Two posts locate a removable unit on an instrument's frame and carry the pull of its drive, 250 N across them in a stall. They stand 64 mm apart and the drive's line lies 7.5 mm off their middle, so the nearer post takes 154 N. Take z = 0 at the frame's front skin, 1 mm thick with an 8.5 mm hole; behind it is a 6 mm plate with an 8 mm hole, open at the back. The unit's back must come to rest at z = 2. It has a 10 mm window there and, from z = 5.2 to 16, an 8 mm bore. On one post a 1.5 mm sprung slide, moving across between z = 3.5 and 5.2, must snap in and hold the unit; its edge stops 2.8 mm from the axis. At the other post the bore starts at z = 3.5 and is 0.6 mm longer along the line of the posts, so that the unit can grow. A user offers the unit up by hand, as much as 3 mm off line, several times a day. Yearly need: 400.

The post is a locator, a bearing face and a catch on one axis, so it is turned from bar. Stainless 303 cuts freely and stands daily rubbing without a coating.

From the back: an M6 thread for a nut, then a 7.97 mm pilot that ends 0.5 mm short of the plate's rear so that the nut clamps the plate. A 14 mm collar, 2 mm thick, sets the unit's rest at z = 2.

In front is a neck of 5.5 mm, 3.5 long, where the slide drops in and catches 1.2 mm of the head. The head has a 5 mm land of 7.94 mm diameter for the pull, then a 5 mm taper to a 1.5 mm tip, which finds the bore from 3 mm off. On the slide's side the post can't do this alone: against a plain edge, 2.8 mm from the axis, the tip enters from only 2.05 mm off, 0.95 mm short of the need, and beyond that it lands flat on the slide's face. The slide's designer is therefore asked for a 1.2 mm bevel at 45° on the slide's rear edge. The bevel reaches 4.0 mm from the axis, and the tip, 3 mm off, only 3.75 mm, so it pushes the slide aside; a 2 mm tip would reach 4.0 mm and have nothing to spare. The slide's front face, which catches the head, stays whole.

The neck is the weak section: 154 N at up to 8.5 mm gives 1,309 / 16.3 = 80 MPa, which is low for this steel.

The part in build123d (millimetres):

```python
"""Cassette plug."""

from build123d import *

CASSETTE_DEPTH = 33
PLUG_D, PLUG_PLAY, PLUG_COLLAR, PLUG_PILOT, PLUG_STUD = 8, 0.06, 14, 6.5, 16
PLUG_NECK_D = 5.5
PLUG_NECK = 3.5
PLUG_LAND = 5
PLUG_TAPER = 5
PLUG_TIP = 1.5  # 3 off line, it still meets the bevel on the slide's rear edge
PLUG_LENGTH = PLUG_NECK + PLUG_LAND + PLUG_TAPER
SPINE_FACE = 36
LINER_T = 1
LEAD_IN = 0.5


def turned(*profile):
    """A body of revolution about Z from (radius, z) corners."""
    with BuildSketch(Plane.XZ) as section:
        Polygon(*profile, align=None)
    revolve(section.sketch, Axis.Z)


nose, pilot, collar = (PLUG_D - PLUG_PLAY) / 2, (PLUG_D - 0.03) / 2, SPINE_FACE - LINER_T - CASSETTE_DEPTH
head, tip = collar + PLUG_NECK, collar + PLUG_LENGTH
with BuildPart() as plug:
    turned((0, -PLUG_STUD), (2.3, -PLUG_STUD), (3, 0.7 - PLUG_STUD), (3, -PLUG_PILOT - 2), (2.3, -PLUG_PILOT - 2), (2.3, -PLUG_PILOT),
           (pilot - LEAD_IN, -PLUG_PILOT), (pilot, LEAD_IN - PLUG_PILOT), (pilot, 0), (PLUG_COLLAR / 2, 0), (PLUG_COLLAR / 2, collar),
           (PLUG_NECK_D / 2, collar), (PLUG_NECK_D / 2, head), (nose, head), (nose, head + PLUG_LAND), (PLUG_TIP / 2, tip), (0, tip))

result = plug.part
```
